Six forks on a vacuum lifter hold the ends of its electric actuators, and each fork is a pair of the piece wanted here, welded to flat steel faces on the chassis, axle frame and arm. Four of the twelve pieces stand across 60 mm chassis tubes, whose 8 mm corner radii leave 44 mm flat. Every actuator eye is 37.4 mm wide and up to 20 mm in radius about a 16 mm pin, the actuator's case begins 30 mm from the pin's axis, and the pin's axis must stand 35 mm off the mounting face. The hardest-worked fork carries 15 kN square to its face and another carries 8 kN parallel to its face; with twelve pieces in each machine, 1,800 are needed a year.

One outline for all six forks is worth having at 1,800 a year, so it is sized for the 15 kN fork. It is laser-cut from 10 mm S355 plate.

A 20 mm radius round the pin leaves 12 mm of steel beside the finished hole. Each lug carries 7.5 kN: over 2 × 12 × 10 mm that is 31 MPa, and the hole bears 7,500 / (16 × 10) = 47 MPa. The radius also stays 10 mm short of the actuator's case.

The sides spread to a 56 mm base for the sideways pull. There, 4 kN × 35 mm over 10 × 56² / 6 gives 27 MPa. Across the 60 mm tubes the base overhangs the flat by 6 mm at each end, and the weld must fill a gap that grows to 2.7 mm. On the 44 mm of flat alone, the same pull would give 43 MPa.

With the pin 35 mm up, the eye clears the face by 15 mm. The hole is reamed to 16 mm after welding, through both lugs in line, since welding would pull two finished holes apart. Laser-cut at 16 mm, it would leave the reamer nothing to cut. So the laser cuts it at 14 mm, which leaves 1 mm of steel all round to bring the pair into line, and after welding a drill opens it to 15.75 mm ahead of the reamer.

The part in OpenSCAD (millimetres):

```openscad
// Lug.

$fn = 96;

PLATE = 10;
LUG_BASE = 56;
LUG_RISE = 35;
LUG_R = 20;
LUG_HOLE = 14;  // as laser-cut; drilled and reamed to 16 in line with its pair after welding
eps = 0.01;

module face() {
    hull() {
        polygon([[-LUG_BASE / 2, 0], [LUG_BASE / 2, 0], [0, LUG_RISE]]);
        translate([0, LUG_RISE]) circle(r = LUG_R);
    }
}

module bore(d, depth) {
    translate([0, 0, -eps]) cylinder(d = d, h = depth + 2 * eps);
}

difference() {
    linear_extrude(height = PLATE) face();
    translate([0, LUG_RISE, 0]) bore(LUG_HOLE, PLATE);
}
```
